Design the fixed member of a three-member ball slide for rack rails; 50,000 a year. Datum: x inward from its back, y rearward from its front end, z up from its middle.

- 4 mm balls run along it in four rows, at x = 3.22 and 10.78, z = ±19.28, with 0.02 mm play at each raceway.
- Brackets wrap its back with 45.7 mm of inside height. M4 screws hold them at y = 65, 125 and 365, z = 0.
- A soft stop pad, 13 mm wide at its hook, needs backing at y = 134 and pushes forward with 270 N, centred at x = 2.4.
- A soft bumper at the rear has a slot 16 × 1.2 mm at y = 397.3 to 398.5, with a step to catch on at x = 6.3.
- The ball strips must stop at y = 9.8.
- Fully drawn, the balls press 450 N down near y = 28 and 300 N up near y = 146.

The moving member enters from the rear. Dry rooms.

Fifty thousand lengths with one constant section call for roll forming. I use 1.2 mm S355 strip, pierced flat and zinc plated after rolling. The channel is 45 × 14 mm and 400 mm long. Its four corners are themselves the raceways, with an inside radius of 2.02 mm. Each lip runs 1.3 mm straight past its groove, about one thickness, which the rolls need.

Everything else is lanced from the same sheet. A 13 mm tab backs the pad: 270 N at 1.8 mm from the middle of the web gives about 156 MPa at its root, against a yield of 355. A small tab in each flange stops the ball strips. The rear tab is 16 mm wide, with 0.6 mm barbs that snap over the bumper's step. It is bent last, as the moving member comes in from that end.

The web has 4.5 mm holes for the three screws. It also has further holes, a slot and two flat tongues.

CAD program (FreeCAD, mm):

```python
"""Outer member."""

import FreeCAD as App
import Part
from FreeCAD import Vector
from math import pi, radians, sqrt, tan

LENGTH, HEIGHT = 400, 45
WIDTH = 14
MIDDLE_TRAVEL = 215
RETAINER_TRAVEL = MIDDLE_TRAVEL / 2
SPARE = 3  # left before and behind each ball retainer at full stroke, while the stop pad gives
M4_HOLE = 4.5
FRONT_SCREWS, REAR_SCREW = (65, 125), 365
OUTER_T, OUTER_LIP = 1.2, 4.5
OUTER_HOLES = (*FRONT_SCREWS, 237, 252, 298, 344, 354, REAR_SCREW)
OUTER_SLOT, OUTER_SLOT_Y = (9, M4_HOLE), 183
OUTER_BALL = 4
PLAY = 0.02  # between a ball and each raceway; balls of graded sizes set it for each batch of members
SEAT_R = OUTER_BALL / 2 + PLAY
MIDDLE_T = 1.2
MIDDLE_REAR = 380
RETAINER_LENGTH = 148
RETAINER_REAR = MIDDLE_REAR - MIDDLE_T - RETAINER_TRAVEL - SPARE
TONGUES = [(y, -1, 14, 28, 2) for y in (256, 356)]  # the slide's own mounting tongues, which stay flat
PAD_TAB = (134, 1, 13, 3, 0.5)  # backs the stop pad
BUMPER_TAB, BARB, BARB_H, BARB_ANGLE = (398.5, 1, 16, 5.9, 0), 0.6, 2, 60  # an arrowhead on its tip snaps through the bumper
RETAINER_STOP = (RETAINER_REAR - RETAINER_LENGTH - RETAINER_TRAVEL - SPARE, 1, 2.6, 2.8, 0.5)  # in each outer flange
SHEET = 1.5
RACE_X = WIDTH / 2


def tab_blank(tab, t):
    """The root's y and the flat length of a tab, whose inside radius is t."""
    face, way, _, height, _ = tab
    return face - 2 * t * way, height + (pi / 2 - 1) * 1.5 * t


def lance(body, tab, t, x, z, up, bent):
    """Frees a tab in the sheet whose middle passes through x, z, and bends it toward up."""
    _, way, width, height, radius = tab
    root, length = tab_blank(tab, t)
    along = Vector(0, way, 0)
    sheet = App.Placement(Vector(x, root, z), App.Rotation(along, up.cross(along), up, "ZXY"))
    window = Part.makeBox(length + t, width + 2 * t, t, Vector(0, -width / 2 - t, -t / 2))
    window.Placement = sheet
    if bent:
        s = sqrt(0.5)

        def p(u, w):
            return Vector(u, -width / 2, w)

        profile = Part.Wire([
            Part.Arc(p(0, -t / 2), p(2 * t * s, 1.5 * t - 2 * t * s), p(2 * t, 1.5 * t)).toShape(),
            Part.LineSegment(p(2 * t, 1.5 * t), p(2 * t, height)).toShape(),
            Part.LineSegment(p(2 * t, height), p(t, height)).toShape(),
            Part.LineSegment(p(t, height), p(t, 1.5 * t)).toShape(),
            Part.Arc(p(t, 1.5 * t), p(t * s, 1.5 * t - t * s), p(0, t / 2)).toShape(),
            Part.LineSegment(p(0, t / 2), p(0, -t / 2)).toShape(),
        ])
        tongue = Part.Face(profile).extrude(Vector(0, width, 0))
        tip = [e for e in tongue.Edges if abs(e.CenterOfMass.z - height) < 1e-6]
    else:
        tongue = Part.makeBox(length, width, t, Vector(0, -width / 2, -t / 2))
        tip = [e for e in tongue.Edges if abs(e.CenterOfMass.x - length) < 1e-6]
    if radius:
        corners = [e for e in tip if abs(abs(e.CenterOfMass.y) - width / 2) < 1e-6]
        tongue = tongue.makeFillet(radius, corners)
    tongue.Placement = sheet
    return body.cut(window).fuse(tongue).removeSplitter()


def rounded_bar(x, width, height, radius):
    """A bar along the rail from x on, with its long edges rounded."""
    bar = Part.makeBox(width, LENGTH, height, Vector(x, 0, -height / 2))
    return bar.makeFillet(radius, [e for e in bar.Edges if abs(e.Length - LENGTH) < 1e-6])


# the rail: a channel with lips, rounded around the ball rows
cavity = rounded_bar(OUTER_T, WIDTH - 2 * OUTER_T, HEIGHT - 2 * OUTER_T, SEAT_R)
opening = Part.makeBox(
    WIDTH / 2, LENGTH, HEIGHT - 2 * OUTER_LIP, Vector(WIDTH / 2, 0, -HEIGHT / 2 + OUTER_LIP)
)
member = rounded_bar(0, WIDTH, HEIGHT, SEAT_R + OUTER_T).cut(cavity).cut(opening)

for tongue in TONGUES:
    member = lance(member, tongue, OUTER_T, OUTER_T / 2, 0, Vector(1, 0, 0), False)

# round holes and a slot along the middle of the web
for y in OUTER_HOLES:
    member = member.cut(
        Part.makeCylinder(M4_HOLE / 2, 2 * SHEET, Vector(-SHEET, y, 0), Vector(1, 0, 0))
    )
slot_r = OUTER_SLOT[1] / 2
y1 = OUTER_SLOT_Y - OUTER_SLOT[0] / 2 + slot_r
y2 = OUTER_SLOT_Y + OUTER_SLOT[0] / 2 - slot_r
outline = Part.Wire([
    Part.LineSegment(Vector(-SHEET, y1, -slot_r), Vector(-SHEET, y2, -slot_r)).toShape(),
    Part.Arc(
        Vector(-SHEET, y2, -slot_r), Vector(-SHEET, y2 + slot_r, 0), Vector(-SHEET, y2, slot_r)
    ).toShape(),
    Part.LineSegment(Vector(-SHEET, y2, slot_r), Vector(-SHEET, y1, slot_r)).toShape(),
    Part.Arc(
        Vector(-SHEET, y1, slot_r), Vector(-SHEET, y1 - slot_r, 0), Vector(-SHEET, y1, -slot_r)
    ).toShape(),
])
slot = Part.Face(outline).extrude(Vector(2 * SHEET, 0, 0))
member = member.cut(slot)

member = lance(member, PAD_TAB, OUTER_T, OUTER_T / 2, 0, Vector(1, 0, 0), True)
for side in (1, -1):
    member = lance(
        member, RETAINER_STOP, OUTER_T, RACE_X, side * (HEIGHT - OUTER_T) / 2, Vector(0, 0, -side), True
    )
member = lance(member, BUMPER_TAB, OUTER_T, OUTER_T / 2, 0, Vector(1, 0, 0), True)

# the arrowhead
tip_x = OUTER_T / 2 + BUMPER_TAB[3]
base = BUMPER_TAB[2] / 2 + BARB
point = base - BARB_H / tan(radians(BARB_ANGLE))
arrow_y = BUMPER_TAB[0] - OUTER_T
arrowhead = Part.Face(Part.makePolygon([
    Vector(tip_x, arrow_y, -base),
    Vector(tip_x + BARB_H, arrow_y, -point),
    Vector(tip_x + BARB_H, arrow_y, point),
    Vector(tip_x, arrow_y, base),
    Vector(tip_x, arrow_y, -base),
])).extrude(Vector(0, OUTER_T, 0))

result = member.fuse(arrowhead).removeSplitter()
Part.show(result)
```
